- Carries the type mark on one long side of a micro servo; the readable field is at least 15 x 12 mm.
- Surface: a flat plastic side, 21.4 mm long between its rounded corners. Measured from the servo's base, it is free from 1 to 17 mm of height.
- A seam crosses that side at 5.4 mm, where the faces above and below lean back by 0.5° each.
- The body is 12.2 mm wide and slides into a 12.6 mm cut-out, with a second label on its other side.
- The repair bench must be able to cut it along the seam.
- Dry indoor use, 0 to 55 °C; 200,000 a year.

Thickness comes first. The cut-out leaves 0.4 mm over the body, and two labels share it. Film of 0.1 mm on each side makes 12.4 mm and still slides in.

I use self-adhesive black PET film, blanked on a steel-rule die. It is thin enough to follow the slight bend at the seam and to be slit there with a knife.

The blank is 17.6 x 14 mm, which leaves almost 2 mm to the rounded corners at each end and 2 mm of height for placing it. That is more than the mark needs, so the print can keep a margin.

CAD program (FreeCAD, mm):

```python
"""Label, drawn flat about its middle: x lies along the servo's height, y along its length, and the adhesive face is z = 0.
On the servo, its middle sits 9.5 mm above the base."""

import FreeCAD as App
import Part
from FreeCAD import Vector

LABEL_L = 17.6
LABEL_H = 14
LABEL_T = 0.1
LABEL_CORNER = 0.1
length = LABEL_L
height = LABEL_H

label = Part.makeBox(height, length, LABEL_T, Vector(-height / 2, -length / 2, 0))
corners = [e for e in label.Edges if abs(e.CenterOfMass.z - LABEL_T / 2) < 1e-6]
label = label.makeFillet(LABEL_CORNER, corners)

result = label
Part.show(result)
```
